In our vacuum gauge the end of a curved tube moves about 4.7 mm, and a link takes that motion to the gears. The link runs well in front of the tube, so a bracket has to bridge the distance.

Take the centre of the tube's end cap as datum. The cap is thin brass with a flat of 15 x 3.6 mm, its long side front to rear. The link turns on a shouldered M2 screw whose axis also runs front to rear, 4.6 mm beyond the cap's face. The screw's 3 mm shoulder seats on the bracket, facing rearward, 14.5 mm in front of the datum. The link lies directly behind that seat, and its eye is 5.6 mm across. The dial is 6 mm in front of the seat.

If the pointer jams at full vacuum, the link pushes back toward the tube with 3.2 N, 14 mm in front of the datum. The joint to the cap must not harm its vacuum tightness. We make 20,000 gauges a year, for unheated rooms.

The link's plane and the cap's face are at right angles, so one strip with one bend connects them. It is stamped from 0.8 mm brass and soft soldered to the cap, which needs no hole in the vacuum wall.

The base covers the cap's whole flat and runs on forward. There it bends away from the tube into a lug with a 2.1 mm hole for the M2 screw. The bend has an inside radius of 0.8 mm. The link's eye ends 1 mm from the base, so it passes the bend by 0.2 mm.

The strip is 6 mm wide, slightly more than the cap. Solder can then fill the groove over the cap's rounded edges.

From the end of the cap's flat to the link there are 6.5 mm of overhang. A jammed pointer bends the base there with 3.2 × 6.5 = 21 N mm. The section modulus is 6 × 0.8² / 6 = 0.64 mm³, so the stress is 33 MPa, and the bracket keeps its shape.

The part in FreeCAD (millimetres):

```python
"""Tube tip.

x runs forward from the centre of the tube's end cap, and z toward the tube.
z = 0 is the base's face away from the cap, 0.8 mm beyond the cap's own face.
"""

import math

import FreeCAD as App
import Part
from FreeCAD import Vector

STEM_Z = -29.5
BLOCK_FRONT = 8.5
BLOCK_REAR = 9.5
TUBE_W = 16
TUBE_H = 4.6
TUBE_Z = STEM_Z + (BLOCK_FRONT - BLOCK_REAR) / 2
TIP_REACH = 5.5
TUBE_CAP_TOP = 0.9
HOLDER_T = 1.5
LEVER_T = 0.8
HOLDER_Z = STEM_Z + BLOCK_FRONT
MOVEMENT_Z = HOLDER_Z + HOLDER_T
SECTOR_LIFT = 4
SECTOR_Z = MOVEMENT_Z + SECTOR_LIFT


def bent(start, corner, end, t, width):
    """A strip whose middle follows the points, bent square with an inside radius of one thickness."""
    u = (corner - start).normalize()
    v = (end - corner).normalize()
    centre = corner + (v - u) * (1.5 * t)
    diagonal = (u - v) * math.sqrt(0.5)

    outer = [start - v * (t / 2), centre - v * (2 * t), centre + u * (2 * t), end + u * (t / 2)]
    inner = [end - u * (t / 2), centre + u * t, centre - v * t, start + v * (t / 2)]
    profile = Part.Wire([
        Part.makeLine(outer[0], outer[1]),
        Part.Arc(outer[1], centre + diagonal * (2 * t), outer[2]).toShape(),
        Part.makeLine(outer[2], outer[3]),
        Part.makeLine(outer[3], inner[0]),
        Part.makeLine(inner[0], inner[1]),
        Part.Arc(inner[1], centre + diagonal * t, inner[2]).toShape(),
        Part.makeLine(inner[2], inner[3]),
        Part.makeLine(inner[3], outer[0]),
    ])
    face = Part.Face(profile).translated(Vector(0, -width / 2, 0))
    return face.extrude(Vector(0, width, 0))


t, lug, eye = LEVER_T, SECTOR_Z + LEVER_T / 2 - TUBE_Z, LEVER_T + TUBE_CAP_TOP - TIP_REACH
tip = bent(Vector(-TUBE_W / 2, 0, t / 2), Vector(lug, 0, t / 2), Vector(lug, 0, eye - 3), t, TUBE_H + 1.4)
tip = tip.cut(Part.makeCylinder(1.05, 2 * t, Vector(lug - t, 0, eye), Vector(1, 0, 0)))

result = tip
Part.show(result)
```
